This bracket joins the first two drives of a robot's arm, whose axes cross at right angles; take the crossing as datum, with x along the first axis and z along the second. The first drive's 52 mm output flange faces it at x = -53.5 mm, with a 24 mm pilot 2 high, six M4 threads on 40 mm, two of them at ±y, and a 4 mm dowel on the same circle toward -z. The second drive's 70 mm flange seats at z = 12, its 56 mm barrel pointing to -z, with six M3 screws on 62 mm, two of them at ±y. A 4 mm cable leaves the first flange's centre and turns to -z. Covers need M3 threads at x, y = ±26, and leave 43 mm around the second axis and 29 around the first. With the loaded arm held out sideways, 36 N m about y and 100 N along z act at the datum. Left and right arms together need 200 a year.

The arm's weight tries to bend the bracket about y, so depth along z is what counts. I mill it from 7075-T6 and make neck and collar 24 mm deep. Beside the 56 mm bore the collar has two walls 7 mm wide, and a 3.4 mm screw hole leaves 3.6 mm of each. Carrying 36 N m alone, they see 36,000 / (2 × 3.6 × 24² / 6) = 52 MPa. At 7 mm depth it would be about 610 MPa, more than the alloy bears. Corners will see more than the average, which a load test must show.

Beyond x = 14 the collar thins to 7 mm, since the moment leaves toward the other side. The neck is 36 mm wide and covers two of the six flange screws, so these get 7.5 mm wells along it. The cable enters by a 14 mm bore and drops through an 11 mm one.

Front and rear are alike, so the same bracket turns round for the other arm.

The model, in build123d:

```python
"""Shoulder bracket."""

import math
from functools import cache
from types import SimpleNamespace as Sizes
from build123d import *

ARM_X = 193
PLATE = 9.53
LEAD_IN = 0.4
REAMED = 0.02
CLEAR = {2: 2.4, 2.5: 2.9, 3: 3.4, 4: 4.5, 5: 5.5, 6: 6.6, 8: 9}  # ISO 273 clearance holes


def module_size(name, **sizes):
    m = Sizes(name=name, **sizes)
    m.seat = m.case + m.flange
    m.stack_from = m.seat + (m.winding - m.stack) / 2
    m.stack_to = m.stack_from + m.stack
    m.fixed_from = m.case + 0.2  # the front bearing locates the rotor shaft both ways; the rear one floats on its wave washer
    m.fixed_to = m.fixed_from + m.bearing_w
    m.retainer_pcd = m.hub_d + 3.5
    m.retainer_d = m.retainer_pcd + 6.5
    m.wall_from = m.seat + m.winding + 1
    m.back = m.wall_from + m.wall
    m.hub_end = m.wall_from + m.bearing_w + 2
    m.brake_end = m.back + m.brake
    m.board = m.brake_end + 4.5
    m.cup_floor = 0.45 * m.case - 0.5
    m.shaft_end = m.brake_end + 1.3
    m.ring_from = m.shaft_end + 0.3
    return m


ARM_DRIVE = module_size(
    "Arm", ratio=160, rated=34, peak=64, speed=120,
    reducer_d=70, case=26, cam=7, flange=4, barrel_d=56, mount_pcd=62, mount_count=6, mount_m=3, mount_screw=16,
    output_d=52, output_pcd=40, output_count=6, output_m=4, output_screw=12, pilot_d=24, pilot=2, dowel_d=4,
    motor_d=50, stack=14, winding=22, gap_d=35, rotor_bore=26, shield_d=52, shield=3, cord=1, wall=4, hub_d=30, lip=1.5,
    bearing_bore=17, bearing_ring=19.9, bearing_d=26, bearing_w=5, shaft_d=16, shaft_bore=13, tube_d=12, tube_wall=1,
    brake=8, board_d=54, board_hole=13, board_pcd=43, board_m=2.5, board_screw=18, plug_r=12.5, plug_h=3.8, tie_pcd=63, tie_m=2, tie_screw=8, tie_angle=120,
    output_ring_d=23, motor_ring_d=36)


def station(drive, axis, facing, face, centre, plug, dowel):
    """Where a module stands: its output face looks along the axis (1) or against it (-1); plug and dowel are angles."""
    return Sizes(drive=drive, axis=axis, facing=facing, face=face, centre=centre, plug=plug, dowel=dowel, seat=face - facing * drive.seat)


FORK_X = 100
J1 = station(ARM_DRIVE, "x", 1, FORK_X + PLATE + ARM_DRIVE.seat - ARM_X, (0, 0), -30, 270)
J2 = station(ARM_DRIVE, "z", 1, 42, (0, 0), 180, 270)
ARM_RING = 7
ARM_FOOT = 6
BARREL_SCREWS = tuple((x, y) for x in (-26, 26) for y in (-26, 26))
CUT = Mode.SUBTRACT
X, Y, Z = Vector(1, 0, 0), Vector(0, 1, 0), Vector(0, 0, 1)
WAY = {"x": X, "y": Y, "z": Z}
CENTRE, FAR = [(0, 0)], 700


def plane(axis, at):
    """The plane square to an axis, in which sketches count (y, z), (x, z) or (x, y); or a plane of its own, offset."""
    if isinstance(axis, Plane):
        return axis.offset(at)
    return {"x": Plane.YZ.offset(at), "y": Plane.XZ.offset(-at), "z": Plane.XY.offset(at)}[axis]


def point(axis, at, spot):
    return plane(axis, at).from_local_coords(spot)


def polar(d, angles, centre=(0, 0)):
    return [(centre[0] + d / 2 * math.cos(math.radians(a)), centre[1] + d / 2 * math.sin(math.radians(a))) for a in angles]


def bolt_circle(d, count, centre=(0, 0), zero=0):
    """Holes that straddle the angle zero."""
    return polar(d, [zero + (k + 0.5) * 360 / count for k in range(count)], centre)


def outline(*corners):
    """A polygon of corners (u, v), or (u, v, radius) where they are rounded."""
    with BuildSketch() as sketch:
        Polygon(*[c[:2] for c in corners], align=None)
        for u, v, radius in (c for c in corners if len(c) == 3):
            fillet(sketch.vertices().sort_by_distance((u, v, 0))[0], radius)
    return sketch.sketch


def oblong(u0, u1, v0, v1, radius=0):
    with BuildSketch() as sketch:
        with Locations(((u0 + u1) / 2, (v0 + v1) / 2)):
            RectangleRounded(abs(u1 - u0), abs(v1 - v0), radius) if radius else Rectangle(abs(u1 - u0), abs(v1 - v0))
    return sketch.sketch


def centred(width, height, radius=0, centre=(0, 0), inset=0):
    return oblong(centre[0] - width / 2 + inset, centre[0] + width / 2 - inset, centre[1] - height / 2 + inset, centre[1] + height / 2 - inset, radius and radius - inset)


def pad(sketch, axis, start, end, mode=Mode.ADD):
    way = axis.z_dir if isinstance(axis, Plane) else WAY[axis]
    extrude(plane(axis, start) * sketch, amount=end - start, dir=way, mode=mode)


def block(xs, ys, zs, mode=Mode.ADD):
    pad(oblong(*xs, *ys), "z", *zs, mode)


def rods(d, spots, axis, start, end, mode=Mode.ADD):
    with BuildSketch() as sketch:
        with Locations(*spots):
            Circle(d / 2)
    pad(sketch.sketch, axis, start, end, mode)


def holes(d, spots, axis, start, end):
    rods(d, spots, axis, start, end, CUT)


def turn(*profile, axis="z", centre=(0, 0), mode=Mode.ADD):
    """Revolves a profile of (diameter, position along the axis), with a third number where a corner is rounded."""
    side = Plane(point(axis, 0, centre), x_dir=plane(axis, 0).x_dir, z_dir=plane(axis, 0).x_dir.cross(WAY[axis]))
    revolve(side * outline(*[(d / 2, *rest) for d, *rest in profile]), Axis(side.origin, WAY[axis]), mode=mode)


def seat(d, centre, axis, mouth, end, lead_in=LEAD_IN):
    """A bore with a chamfer at its mouth."""
    inward = math.copysign(lead_in, end - mouth)
    turn((0, mouth), (d + 2 * lead_in, mouth), (d, mouth + inward), (d, end), (0, end), axis=axis, centre=centre, mode=CUT)


def mount_spots(at):
    return bolt_circle(at.drive.mount_pcd, at.drive.mount_count, at.centre, at.plug)


def output_spots(at):
    return bolt_circle(at.drive.output_pcd, at.drive.output_count, at.centre, at.dowel)


def housing_seat(at, thickness):
    """The bore and the screw holes that take a module's housing."""
    end = at.seat - at.facing * thickness
    seat(at.drive.barrel_d, at.centre, at.axis, at.seat, end)
    holes(CLEAR[at.drive.mount_m], mount_spots(at), at.axis, at.seat, end)


def blended(*sketches, radius):
    """Outlines joined, with their inside corners rounded for the cutter."""
    with BuildSketch() as sketch:
        for part in sketches:
            add(part)
        offset(amount=radius)
        offset(amount=-radius)
    return sketch.sketch


FOOT_D = ARM_DRIVE.output_d + 2
COLLAR_DEPTH, COLLAR_END, COLLAR_NECK, HEAD_WELL = 24, 14, 36, 7.5  # the shoulder bracket is this deep from its foot to there; width of its neck; wells for the two screws that its neck covers
SHOULDER_BORE, SHOULDER_DROP_D, SHOULDER_DROP_X = 14, 11, -41  # the cable's way in through the foot, and down through the neck


def collar_depth(x):
    return COLLAR_DEPTH if x < COLLAR_END else ARM_RING


def covered_screws():
    return [spot for spot in output_spots(J1) if abs(spot[1]) < COLLAR_DEPTH / 2]


@cache
def make_shoulder_bracket():
    """From the first axis's output to the second axis's housing: a deep neck and collar carry the arm's moment when it is held out sideways."""
    foot, pilot_end, under = J1.face + ARM_FOOT, J1.face + J1.drive.pilot + 0.5, J2.seat - COLLAR_DEPTH
    with BuildPart() as piece:
        rods(FOOT_D, CENTRE, "x", J1.face, foot)
        pad(blended(centred(70, 70, 17), oblong(J1.face, 0, -COLLAR_NECK / 2, COLLAR_NECK / 2), oblong(J1.face, foot, -24.1, 24.1), radius=6), "z", under, J2.seat)
        block((COLLAR_END, FAR), (-FAR, FAR), (under, J2.seat - ARM_RING), CUT)
        seat(J1.drive.pilot_d, J1.centre, "x", J1.face, pilot_end)
        holes(CLEAR[J1.drive.output_m], output_spots(J1), "x", J1.face, foot)
        holes(J1.drive.dowel_d + REAMED, polar(J1.drive.output_pcd, [J1.dowel]), "x", J1.face, foot)
        holes(HEAD_WELL, covered_screws(), "x", foot, 0)
        holes(SHOULDER_BORE, CENTRE, "x", pilot_end, SHOULDER_DROP_X)
        holes(SHOULDER_DROP_D, [(SHOULDER_DROP_X, 0)], "z", under, J2.seat)
        housing_seat(J2, COLLAR_DEPTH)
        for x, y in BARREL_SCREWS:
            holes(3, [(x, y)], "z", J2.seat - collar_depth(x), J2.seat - collar_depth(x) + 11)
    return piece.part


result = make_shoulder_bracket()
```
